A small outdoor robot runs on 2.50-4 air tyres with inner tubes. The tyre is too stiff to lever over a rim, so the rim is split at the wheel's middle plane, and this is one half of it.

1. The tyre's bead seats on a diameter of 101.6 mm, between 11 and 17 mm from the middle plane. Beyond that it needs a flange to lean on.
2. The hub has a 45.6 mm pilot and a flat face with four M6 threads on a 64 mm circle. Its bolts go through both halves.
3. The tube's straight valve stands parallel to the axle, 43 mm from it. Its rubber foot is 8.3 mm across.
4. Each wheel may carry 569 N and pass on 28.8 N m. The tyre is at 2 bar.
5. Mud, water and stones reach it.
6. 1,600 a year. Both halves of a wheel should be alike.

A round, thin shell with a drum and a flange suits metal spinning: one chuck forms it from a flat disc, without the press tools that 1,600 a year would hardly repay. The material is 2 mm S235, powder coated.

From the middle plane the profile starts as a flat web with a 46 mm bore, which centres on the hub's pilot. From a radius of 41 mm it slopes out to the 101.6 mm bead seat, runs straight to 17 mm, then flares to a flange of 116 mm diameter. A 3 mm turned lip stiffens the flange and keeps a raw edge away from the tyre. Inside bend radii are 3 mm.

Four 6.6 mm holes take the bolts. At peak torque each passes on 28.8 / 0.032 / 4 = 225 N. The 8.5 mm valve hole is drilled in every half, though a wheel uses only one, so that all halves are the same part. Left open, the unused hole misses need 5: it leaves 8.5 mm of the tube open to stones, and at 2 bar the rubber bulges against the hole's edge. So a rubber rim band, 2 mm thick and 20 mm wide, is laid under the tube before the halves close on it, with a hole of its own for the valve. The two halves are bolted half a turn apart, so that their valve holes lie on opposite sides and the band is whole over the unused one. It fits between the beads, which are 22 mm apart. Pressed into the groove between the halves, it reaches 10 mm up each slope, and the hole ends at 7.3 mm. Over the hole the tube presses on it with 0.2 x 57 = 11 N, which shears it at 11 / (3.14 x 8.5 x 2) = 0.2 N/mm2, little for rubber.

CAD program (build123d, mm):

```python
"""Rim half."""

import math
from build123d import *

CLEAR = {2: 2.4, 3: 3.4, 4: 4.5, 5: 5.5, 6: 6.6, 8: 9}  # ISO 273 clearance holes
SHEET = 2
BEAD_R = 50.8  # 4 inch bead seat
RIM_R, RIM_W, RIM_WEB_R, RIM_WELL, RIM_DRUM, RIM_BORE, RIM_BEND = 58, 22, 41, 6, 17, 46, 3
RIM_LIP, RIM_PCD, VALVE_R, VALVE_HOLE = 3, 64, 43, 8.5
RIM_T = SHEET


def polar(r, angle):
    return r * math.cos(math.radians(angle)), r * math.sin(math.radians(angle))


def bolt_circle(diameter):
    return [polar(diameter / 2, 45 + 90 * k) for k in range(4)]


def outline(*corners):
    """A sketch through corners (x, y) or (x, y, radius)."""
    with BuildSketch() as sketch:
        Polygon(*[corner[:2] for corner in corners], align=None)
        for x, y, *radius in corners:
            if radius and radius[0]:
                fillet(sketch.vertices().sort_by_distance((x, y, 0))[0], radius[0])
    return sketch.sketch


def strip_faces(points, thickness, radius):
    """The corners of both faces of a bent strip; the metal lies to the left of the line through points."""
    spots = [Vector(*p) for p in points]
    ways = [(b - a).normalized() for a, b in zip(spots, spots[1:])]
    near, far = [], []
    for spot, a, b in zip(spots, [ways[0], *ways], [*ways, ways[-1]]):
        other = spot + Vector(-a.Y - b.Y, a.X + b.X) * (thickness / (1 + a.dot(b)))
        turn = a.cross(b).Z
        radii = (0, 0) if abs(turn) < 1e-9 else (radius + thickness, radius) if turn > 0 else (radius, radius + thickness)
        near.append((spot.X, spot.Y, radii[0]))
        far.append((other.X, other.Y, radii[1]))
    return near, far


def strip(points, thickness, radius=None):
    """The section of a bent strip."""
    near, far = strip_faces(points, thickness, radius or thickness)
    return outline(*near, *far[::-1])


RIM_LINE = [(RIM_BORE / 2, 0), (RIM_WEB_R, 0), (BEAD_R, RIM_WELL), (BEAD_R, RIM_DRUM), (RIM_R, RIM_W), (RIM_R, RIM_W + RIM_LIP)]  # the face toward the tyre

with BuildPart() as piece:
    revolve(Plane.XZ * strip(RIM_LINE, RIM_T, RIM_BEND), Axis.Z)
    with Locations(*bolt_circle(RIM_PCD)):
        Hole(CLEAR[6] / 2)
    with Locations((VALVE_R, 0)):  # in the half without the valve, a rubber rim band covers it
        Hole(VALVE_HOLE / 2)

result = piece.part
```
